- Three of these space the two gear plates of a height gauge's sensor and carry its fixed circuit board.
- Heights are from the lower plate's underside.
- Lower plate: 0 to 1.5 mm. Upper plate: 6.5 to 8.0 mm. Both have 4.00 mm reamed holes for the part.
- Circuit board: underside at 9.7 mm, 0.8 mm thick, with a 2.2 mm hole for an M2 x 5 screw.
- A rotor 28 mm across turns between 8.6 and 9.4 mm. Its axis is 16.8 mm from that of the nearest pillars. The 0.3 mm gap between rotor and board governs the signal.
- The part also connects the board's ground to the metal frame.
- 9,000 a year.

The gap to the rotor depends on length, so every height is a shoulder or end face turned on one piece. Brass C360 suits this: it turns quickly and conducts, which grounds the board.

The middle is 6 mm across and 5 mm long. Its two shoulders hold the plates apart. Each end is 4.03 mm, a light press in the 4.00 mm holes, so the plates need no screws here. The lower end is 1.5 mm long and finishes flush.

The upper end is 3.2 mm long. It passes through the plate and stands 1.7 mm above it, where the board rests. It has to stay slim: the rotor's edge comes within 16.8 - 14 = 2.8 mm of the axis, and a 6 mm post would touch it. At 4.03 mm there is 0.8 mm to spare.

An M2 thread, 5 mm deep, takes the 4.2 mm of screw that passes the board, with about 1 mm of wall round it.

The part in build123d (millimetres):

```python
"""Pillar."""

from build123d import *

TIGHT = 0.03
EDGE = 0.2
PLATE_Z = 8
PLATE_T = 1.5
PLATE_GAP = 5
FLOAT = 0.1
PILLAR_D = 4
UPPER_Z = PLATE_Z + PLATE_T + PLATE_GAP
CARRIER = [(6, 1.2), (9, 3.6)]
CARRIER_Z = UPPER_Z + PLATE_T + 2 * FLOAT
SENSOR_T = 0.8
SENSOR_GAP = 0.3
ROTOR_Z = CARRIER_Z + CARRIER[0][1] - SENSOR_T  # its copper side lies on the carrier's shoulder, so that turned lengths alone set the gap
STATOR_Z = ROTOR_Z + SENSOR_T + SENSOR_GAP
PILLAR = [(PILLAR_D + TIGHT, PLATE_T), (6, PLATE_GAP), (PILLAR_D + TIGHT, STATOR_Z - UPPER_Z)]


def length(steps):
    return sum(l for _, l in steps)


def flank(steps, start=0, edge=EDGE):
    """The (radius, z) corners of a stepped round piece, its outer edges chamfered."""
    radii, z, points = [0, *(d / 2 for d, _ in steps), 0], start, []
    for before, r, after, (_, l) in zip(radii, radii[1:], radii[2:], steps):
        points += [(r - edge, z), (r, z + edge)] if r - before > edge else [(r, z)]
        z += l
        points += [(r, z - edge), (r - edge, z)] if r - after > edge else [(r, z)]
    return points


def section(points, plane=Plane.XZ):
    with BuildSketch(plane) as sketch:
        with BuildLine():
            Polyline(points, close=True)
        make_face()
    return sketch.sketch


def stepped(steps, start=0, edge=EDGE):
    return section([(0, start), *flank(steps, start, edge), (0, start + length(steps))])


with BuildPart() as part:
    revolve(stepped(PILLAR), Axis.Z)
    with Locations((0, 0, length(PILLAR))):
        Hole(1, 5)
        Hole(0.8, 6.2)

result = part.part
```
